Tool lines on a robot's forearm wear out sooner than the rest of the harness, so they plug in at the elbow. Design the part that holds the two connectors there.

- Elbow casting: flat pad with two M6 threads, 18 mm apart.
- Signal socket: M16 x 1 body with a 19 mm hexagon.
- Air union: M20 x 1 body with a 22 mm hexagon.
- Each body reaches 14 mm in front of the surface it screws into and 12 mm behind. Leads arrive from behind, and plugs go on in front.
- Both connectors are fitted on the bench; the assembly is then screwed to the arm.
- Clips elsewhere take the pull of the lines. What remains is a hand's push of about 100 N when plugging in.
- Indoors, dusty; 1,200 robots a year with one each.

An angle of sheet steel holds both connectors upright, with room on both sides. I laser-cut it from 4.76 mm S235, bend it once and tap the connector threads in a jig. That thickness gives nearly five turns of the 1 mm pitch, so no nuts are needed behind.

The upright is 74 mm high. The socket sits 28 mm above the pad and the union 58 mm, and the 30 mm between them leave 6 mm between the corners of the two hexagons. A width of 32 mm leaves 6 mm of steel beside the larger thread. A push of 100 N at the union bends the upright most at the socket's thread, where only 16 mm of width is left, with about 50 MPa, which is little.

The foot's screw holes lie 28 and 46 mm out. The connector bodies end about 19 mm out, so a key reaches both screws with the connectors in place. Black powder paint finishes it.

CAD program (FreeCAD, mm):

```python
"""Outlet bracket."""

import math

import FreeCAD as App
import Part
from FreeCAD import Vector

CLEAR = {3: 3.4, 4: 4.5, 5: 5.5, 6: 6.6, 8: 9, 10: 11, 12: 13.5, 16: 17.5, 20: 22}

OUTLET_SPOTS = [(0, 28), (0, 46)]
SIGNAL_THREAD, AIR_THREAD = 16, 20
OUTLET_SHEET, OUTLET_BEND, OUTLET_WIDTH, OUTLET_FOOT, OUTLET_SHELF = 4.76, 5, 32, 56, 74
SIGNAL_OUTLET, AIR_OUTLET = Vector(0, OUTLET_SHEET, 28), Vector(0, OUTLET_SHEET, 58)
OUTLET_BRACKET_CUTS = {"socket thread": (SIGNAL_OUTLET, SIGNAL_THREAD), "union thread": (AIR_OUTLET, AIR_THREAD)}

t = OUTLET_SHEET
x = -OUTLET_WIDTH / 2
bend = OUTLET_BEND + t  # outer radius, and the centre of both bends in y and z
inner_mid = bend - OUTLET_BEND * math.sqrt(0.5)
outer_mid = bend - bend * math.sqrt(0.5)

foot = Part.makePolygon([Vector(x, bend, 0), Vector(x, OUTLET_FOOT, 0), Vector(x, OUTLET_FOOT, t), Vector(x, bend, t)])
inner = Part.Arc(Vector(x, bend, t), Vector(x, inner_mid, inner_mid), Vector(x, t, bend)).toShape()
shelf = Part.makePolygon([Vector(x, t, bend), Vector(x, t, OUTLET_SHELF), Vector(x, 0, OUTLET_SHELF), Vector(x, 0, bend)])
outer = Part.Arc(Vector(x, 0, bend), Vector(x, outer_mid, outer_mid), Vector(x, bend, 0)).toShape()

angle = Part.Face(Part.Wire(foot.Edges + [inner] + shelf.Edges + [outer]))
bracket = angle.extrude(Vector(OUTLET_WIDTH, 0, 0))

holes = [Part.makeCylinder(CLEAR[6] / 2, t, Vector(px, py, 0)) for px, py in OUTLET_SPOTS]
for outlet, d in OUTLET_BRACKET_CUTS.values():
    holes.append(Part.makeCylinder(d / 2, OUTLET_SHEET, outlet, Vector(0, -1, 0)))

result = bracket.cut(holes)
Part.show(result)
```
